Stray light from an infrared diode would blind the receiver of a hand-sensing toy, so each diode needs a shroud that lets light out only at the front. The diode is 3.0 mm across and 5.2 mm long, without a flange, and has two bare legs behind. Two of the three shrouds in a toy lie in a half-round bed 5.0 mm wide between stops 10.05 mm apart; the front stop is a lip whose edge is 2.1 mm above the diode's axis. The third hangs under a circuit board and passes through a 5.4 mm hole in a floor whose outer face is 9.7 mm below the board. Production takes 900,000 a year, all alike.

One plain tube can serve all three places. I cut it from black EPDM stock, which blocks the light and stretches. The 2.8 mm bore goes over the 3.0 mm diode and grips it without glue.

Outside it is 5.0 mm, which fills the bed, catches behind the lip by 0.4 mm and passes the floor's hole with 0.2 mm all round. The length of 10 mm drops between the stops with 0.05 mm to spare, and under the board it ends 0.3 mm outside the floor, so no light escapes within. The diode takes up 5.2 mm of that. With its tip 2 mm inside the front end, 2.8 mm is left behind to cover the start of the legs, and the beam is held to about 35° either side of the axis. The tube alone would let light out behind. Under the board, its back end stands against the board; in each of the two beds, a drop of black glue round the legs has to close it.

The model, in build123d:

```python
"""Sensor sleeve."""

from build123d import *

SLEEVE_D, SLEEVE_BORE, SLEEVE_L = 5.0, 2.8, 10.0   # stretched over the whole diode; drawn unstretched

with BuildPart() as sleeve:
    with BuildSketch():
        Circle(SLEEVE_D / 2)
        Circle(SLEEVE_BORE / 2, mode=Mode.SUBTRACT)
    extrude(amount=SLEEVE_L)

result = sleeve.part
```
